Two upright side frames of a robot chassis stand 176 mm apart, inner faces at x ±88, and need a brace between them behind the drive wheels. Heights are from the floor: the floor plate's top is at z 39.76, and the frames' faces are straight up to z 183, where they curve outward into a flange. Places along y are counted backward from the wheels' axle. The floor plate is 4.76 mm thick and has two slots for the brace, 20.5 × 3.54 mm, centred at x ±45, y 95.52. The brace has to fit between the battery, whose back is at y 62, and the switchgear, which starts at y 108. Battery leads and wiring looms cross it within 70 mm of the centre, between z 120 and 168. A person pushing the load above brings about 100 N sideways to the frames' tops. The chassis is welded and used indoors, and 400 braces are needed yearly.

A diagonal strut would cross the wiring, so the brace is a flat plate with a large window, laser-cut from 3.04 mm S355 and welded along both sides and the bottom. It fills the 176 mm between the frames and stops at z 183, because above that their faces curve away and leave nothing to weld to.

The window is 156 × 60 mm, centred at z 142, with 8 mm corners. It leaves a 10 mm strip on each side and 11 mm above. Under 100 N sideways each strip bends with 50 N × 30 mm = 1.5 N·m, or about 30 MPa, so the opening can be this wide. Below it the plate stays whole for 72 mm, and that holds the frames square to the floor. Two tabs at x ±45, with chamfered corners, drop into slots and set its place before welding.

The battery's leads cross the window ahead of their fuse and can drag on its lower edge when the battery is lowered out. On bare cut steel they could chafe through and short, so that edge gets push-on trim for 3 mm plate, 140 mm long between the corners. It is fitted after painting and before the leads are laid; the leads run 8 mm above the edge, which leaves room for it.

The model, in CadQuery:

```python
"""Cross wall. It braces the side frames behind the wheels; the battery's leads pass its window.

Its back face is drawn on y 0, and stands at y 97.04 in the chassis; x and z are the chassis's own.
"""

import cadquery as cq

PLATE = 3.04
FLOOR_T = 4.76
BUMPER_Z = 35
FLOOR_Z = BUMPER_Z
FLOOR_TOP = FLOOR_Z + FLOOR_T
FRAME_X = 88
CROSS_WALL_TOP = 183
CROSS_WINDOW = (156, 60)  # its lower edge gets 140 of push-on trim after painting, under the battery's leads
CROSS_WINDOW_Z = 142
TAB = 20
TAB_DEPTH = 4
WALL_TABS = (-45, 45)


wall = (
    cq.Workplane("XZ")
    .moveTo(0, (CROSS_WALL_TOP + FLOOR_TOP) / 2)
    .rect(2 * FRAME_X, CROSS_WALL_TOP - FLOOR_TOP)
    .extrude(PLATE)
)

# Under the lower edge of a plate that stands on the floor plate.
tabs = (
    cq.Workplane("XZ")
    .pushPoints([(at, FLOOR_TOP - TAB_DEPTH / 2) for at in WALL_TABS])
    .rect(TAB, TAB_DEPTH)
    .extrude(PLATE)
)

window = (
    cq.Workplane("XZ")
    .moveTo(0, CROSS_WINDOW_Z)
    .rect(*CROSS_WINDOW)
    .extrude(PLATE)
    .edges("|Y")
    .fillet(8)
)

result = wall.union(tabs).edges("|Y and <Z").chamfer(1).cut(window)
```
